Left wall of the rover's box-shaped hull; 50 a year. It joins mild-steel floors and bulkheads and carries half the deck, with 10 kg on top. Measure x from mid-wheelbase toward the tail, y from the centre plane out to the left, z from the ground.

- Wall: outer face y 52.
- Floor: underside z 72, rising from x −205 to z 88 at the nose, x −283.
- Bulkheads, 3 thick: x ±146.5 and ±193.5. Their ears pass out at z 77–93 and from z 171 up.
- Deck: underside z 205; M4 at x/y −265/42, −55/61, 135/61, 224/61, 257/61. Ahead of x −252 it is only 104 wide.
- End covers, x −283 and 269: M4 at y 41, z 193; from the side at x −271 and 257, z 146.
- Tie rods, 10 thick: x −120 and 220, z 177. At the wall they swing up to 9 up and 5 down, and the front one also 7 fore and aft.
- Lead bushings (hole 10 × 9): x ±170, z 135. Grommets (hole 16): x ±236, z 122.
- Battery bar, with its own M4 threads: x 54 and 74, z 193.

The wall has to weld to steel neighbours and offer screw faces in three directions, so I cut it from 2 mm DC01 and fold it. One blank then gives wall, deck flanges and end tabs.

The deck's screws lie at y 61, outside the wall, so the top folds outward to y 69. That flange is in two lengths, because the bulkheads' ears rise between them. At the nose the deck is no wider than the hull, so there the flange folds inward instead. Small tabs fold inward at both ends for the covers.

The bulkheads' slots are 3.2 mm wide for 3 mm plate, which locates them for welding. The upper slots are open at the top. Each tie rod gets a 36 × 32 mm window with rounded corners.

Deck and covers must be screwed on from outside, so their holes are 5.4 mm, for clinched M4 nuts. The battery bar has its own threads and needs only 4.5 mm clearance holes.

CAD program (CadQuery, mm):

```python
"""Left side, drawn as the right one and mirrored. Here y points to the right, so this wall lies at y -50 to -52."""

import cadquery as cq

SIDES = (1, -1)
CLEAR = {2: 2.2, 2.5: 2.7, 3: 3.4, 4: 4.5, 5: 5.5, 6: 6.6}  # clearance hole for each thread
CLINCH_HOLE = {2.5: 4.2, 3: 4.2, 4: 5.4}  # for self-clinching nuts and standoffs
GROMMET_HOLE = 16
RELIEF_HOLE, RELIEF_FLATS = 10, 9  # standard hole for a strain relief bushing on a 5 mm lead
WHEELBASE = 340
AXLE_Z = 130
STEERED_X, FIXED_X = -WHEELBASE / 2, WHEELBASE / 2
LUG_OUT = 36
KINGPIN_RISE, BALL_RISE = 9, 7  # from the face that a ball is bolted to
STEER_T = 4
STEER_Z = AXLE_Z + LUG_OUT
LOWER_Z, UPPER_Z, TIE_Z = AXLE_Z - LUG_OUT - KINGPIN_RISE, STEER_Z + STEER_T + KINGPIN_RISE, STEER_Z + STEER_T + BALL_RISE
EAR_GAP, EAR_T = 44, 3  # the bulkheads are welded in with the pivot sleeves bolted between them
TIE_X = 50
HULL_T, HULL_HALF, NOSE_X, TAIL_X, FLOOR_Z, HULL_TOP = 2, 52, -283, 269, 72, 205
HULL_IN = HULL_HALF - HULL_T
RAMP_X, NOSE_Z = -205, 88
FLANGE_Y, FLANGE_SCREW_Y = 69, 61
FLANGE_SPANS, NOSE_FLANGE = ((-136, 142), (204, 265)), (-274, -204)
EAR_R, TAB_W, TAB_H = 8, 18, 16
PANEL_SIDE_SCREW = (12, 146)
PANEL_FACE_SCREW = (41, 193)
LEAD_PORT = (-236, 122)
MOTOR_PORT_Z = 135
BATTERY_X = 64
BAR_W = 40
BAR_SCREW_Z = 193
TRAY_SCREWS = [(-55, s * FLANGE_SCREW_Y) for s in SIDES]  # between the boxes
OPEN_SCREWS = [(x, s * y) for x, y in ((-265, 42), (135, FLANGE_SCREW_Y)) for s in SIDES]  # ahead of the tray and behind it
ARM_X = 224
STAND_SCREWS = [(x, s * FLANGE_SCREW_Y) for x in (0, 33) for s in SIDES]


def bent(workplane, start, corner, end, t):
    """Section of sheet with one square bend, its outer face running from start round the corner to end; the inside radius is t."""
    a, b, c = cq.Vector(*start), cq.Vector(*corner), cq.Vector(*end)
    u, v = (a - b).normalized() * t, (c - b).normalized() * t
    inner_start, inner_end = b + u + v * 2, a + v
    return (
        workplane.moveTo(a.x, a.y)
        .lineTo((b + u * 2).x, (b + u * 2).y)
        .tangentArcPoint(b + v * 2, relative=False)
        .lineTo(c.x, c.y)
        .lineTo((c + u).x, (c + u).y)
        .lineTo(inner_start.x, inner_start.y)
        .tangentArcPoint(b + u * 2 + v, relative=False)
        .lineTo(inner_end.x, inner_end.y)
        .close()
    )


BULKHEADS = [axle + s * (EAR_GAP + EAR_T) / 2 for axle in (STEERED_X, FIXED_X) for s in (-1, 1)]
DECK_SCREWS = TRAY_SCREWS + OPEN_SCREWS + [(ARM_X + x, y) for x, y in STAND_SCREWS]
PANEL_SIDE_SCREWS = [(NOSE_X + PANEL_SIDE_SCREW[0], PANEL_SIDE_SCREW[1]), (TAIL_X - PANEL_SIDE_SCREW[0], PANEL_SIDE_SCREW[1])]
BAR_SCREWS = [(BATTERY_X + s * BAR_W / 4, BAR_SCREW_Z) for s in SIDES]
SIDE_PORTS, MOTOR_PORTS = [(s * LEAD_PORT[0], LEAD_PORT[1]) for s in SIDES], [(x, MOTOR_PORT_Z) for x in (STEERED_X, FIXED_X)]
RAMP = (NOSE_Z - FLOOR_Z) / (RAMP_X - NOSE_X)


def make_right_side():
    bend, slot = 2 * HULL_T, EAR_T + 0.2
    nose, tail, fold = NOSE_X + bend, TAIL_X - bend, HULL_TOP - bend
    wall = cq.Workplane("XZ", origin=(0, HULL_IN, 0))
    side = (
        wall.polyline([(nose, NOSE_Z - bend * RAMP), (RAMP_X, FLOOR_Z), (tail, FLOOR_Z), (tail, fold), (nose, fold)])
        .close()
        .extrude(-HULL_T)
    )

    for start, end in FLANGE_SPANS:  # they carry the deck
        section = cq.Workplane("YZ", origin=(start, 0, 0))
        side = side.union(
            bent(section, (HULL_IN, fold - HULL_T), (HULL_IN, HULL_TOP), (FLANGE_Y, HULL_TOP), HULL_T).extrude(end - start)
        )
    section = cq.Workplane("YZ", origin=(NOSE_FLANGE[0], 0, 0))
    side = side.union(
        bent(section, (HULL_HALF, fold - HULL_T), (HULL_HALF, HULL_TOP), (HULL_HALF - TAB_W, HULL_TOP), HULL_T)
        .extrude(NOSE_FLANGE[1] - NOSE_FLANGE[0])
    )
    for x, start in ((NOSE_X, nose + 1), (TAIL_X, tail - 1)):  # tabs for the end panels
        section = cq.Workplane("XY", origin=(0, 0, PANEL_FACE_SCREW[1] - TAB_H / 2 - 0.5))
        side = side.union(
            bent(section, (start, HULL_HALF), (x, HULL_HALF), (x, HULL_HALF - TAB_W), HULL_T).extrude(TAB_H)
        )

    # the bulkheads' ears pass here
    side = side.cut(wall.pushPoints([(x, LOWER_Z) for x in BULKHEADS]).rect(slot, 2 * EAR_R + 0.2).extrude(-HULL_T))
    slot_h = HULL_TOP - UPPER_Z + EAR_R
    side = side.cut(
        wall.pushPoints([(x, UPPER_Z - EAR_R - 0.1 + slot_h / 2) for x in BULKHEADS]).rect(slot, slot_h).extrude(-HULL_T)
    )
    # windows for the tie rods
    side = side.cut(
        wall.pushPoints([(axle + TIE_X, TIE_Z + 3) for axle in (STEERED_X, FIXED_X)])
        .rect(36, 32)
        .extrude(-HULL_T)
        .edges("|Y")
        .fillet(6)
    )

    flats = wall.moveTo(0, MOTOR_PORT_Z).rect(2 * WHEELBASE, RELIEF_FLATS).extrude(-HULL_T)
    side = side.cut(wall.pushPoints(MOTOR_PORTS).circle(RELIEF_HOLE / 2).extrude(-HULL_T).intersect(flats))

    for points, d in (
        (SIDE_PORTS, GROMMET_HOLE),
        (BAR_SCREWS, CLEAR[4]),
        (PANEL_SIDE_SCREWS, CLINCH_HOLE[4]),
    ):
        side = side.cut(wall.pushPoints(points).circle(d / 2).extrude(-HULL_T))
    side = side.cut(cq.Workplane("YZ").moveTo(*PANEL_FACE_SCREW).circle(CLINCH_HOLE[4] / 2).extrude(600, both=True))
    return side.cut(
        cq.Workplane("XY", origin=(0, 0, HULL_TOP))
        .pushPoints([p for p in DECK_SCREWS if p[1] > 0])
        .circle(CLINCH_HOLE[4] / 2)
        .extrude(-2 * HULL_T)
    )


result = make_right_side().mirror("XZ")
```
